Each drive wheel of a serving robot hangs on a sprung trailing arm. Two upright plates, one on each side of the arm, carry its pins. This is one such plate.

Positions are (ahead, up) in mm from the point on the chassis plate's top straight above or below the wheel's axle:
- 10 mm pins, turned to 9.96 mm, at (124, 19) for the arm's pivot, (76, 27) for its travel stop and (72, 77) for the spring damper's upper end. Each pin runs through both plates, so their holes must line up.
- A 5 mm steel foot lies between the plates on the chassis plate, from 60 to 122 ahead.
- Loads on one plate: up to 750 N at the pivot, mostly vertical, and 270 N at the damper.
- Room: a castor's nut begins 143 ahead; a flange of the battery bay lies 92 up.
- Wheel spray and cleaning water reach it.
- 8,000 a year.

Three pin holes in one plane suit a flat laser-cut plate. I take 3 mm S235, which welds well to the foot. The pivot's 750 N on a 10 x 3 mm bearing area is 25 MPa, so thickness is no problem.

The outline follows the pins. It runs from 60 to 137 mm ahead, which leaves 8 mm of steel in front of the pivot hole and 6 mm to the castor's nut. The top is at 89 mm: 7 mm of steel over the damper's hole, and 3 mm of air under the flange. Between those two points the front edge slopes, since nothing needs the corner.

Laser holes and weld distortion could leave the pins binding. So the plates are welded to their foot in pairs first, and each pair of holes is then drilled and reamed in line. For that the laser must cut them at only 8 mm; the model shows them finished, at 10 mm. Zinc plating follows, against the spray. A coat of 0.01 mm narrows each hole by 0.02 mm, which still leaves the 9.96 mm pins 0.02 mm of play.

The model, in FreeCAD:

```python
"""Arm support. Two of them, welded to a foot, carry the arm, its stop pin and its damper.

y is ahead of the wheel's axle, and z is up from the floor, 75 mm below the chassis plate's top.
"""

import FreeCAD as App
import Part
from FreeCAD import Vector

SHEET = 3
BASE_Z = 70
BASE_T = 5
BASE_TOP = BASE_Z + BASE_T
DRIVE_PIVOT = (124, 94)
DRIVE_STOP = (76, 102)
DAMPER_TOP = (72, 152)
PIN_D = 10
SUPPORT_Y = (60, 137)


def cheek(outline, holes):
    """A side plate in (y, z): its corners with their radii, and its holes with their diameters."""
    points = [Vector(-SHEET / 2, y, z) for y, z, r in outline]
    plate = Part.Face(Part.makePolygon(points + points[:1])).extrude(Vector(SHEET, 0, 0))
    for y, z, r in outline:
        if r:
            corner = [e for e in plate.Edges if e.CenterOfMass.distanceToPoint(Vector(0, y, z)) < 1e-4]
            plate = plate.makeFillet(r, corner)
    for y, z, d in holes:
        plate = plate.cut(Part.makeCylinder(d / 2, SHEET + 2, Vector(-SHEET / 2 - 1, y, z), Vector(1, 0, 0)))
    return plate


SUPPORT_PINS = [DRIVE_PIVOT, DRIVE_STOP, DAMPER_TOP]

(rear, front), (y, z) = SUPPORT_Y, DAMPER_TOP
outline = [(rear, BASE_TOP, 1), (front, BASE_TOP, 1), (front, DRIVE_PIVOT[1] + 10, 12), (y + 10, z + 12, 10), (rear, z + 12, 10)]
support = cheek(outline, [(*pin, PIN_D) for pin in SUPPORT_PINS])

result = support
Part.show(result)
```
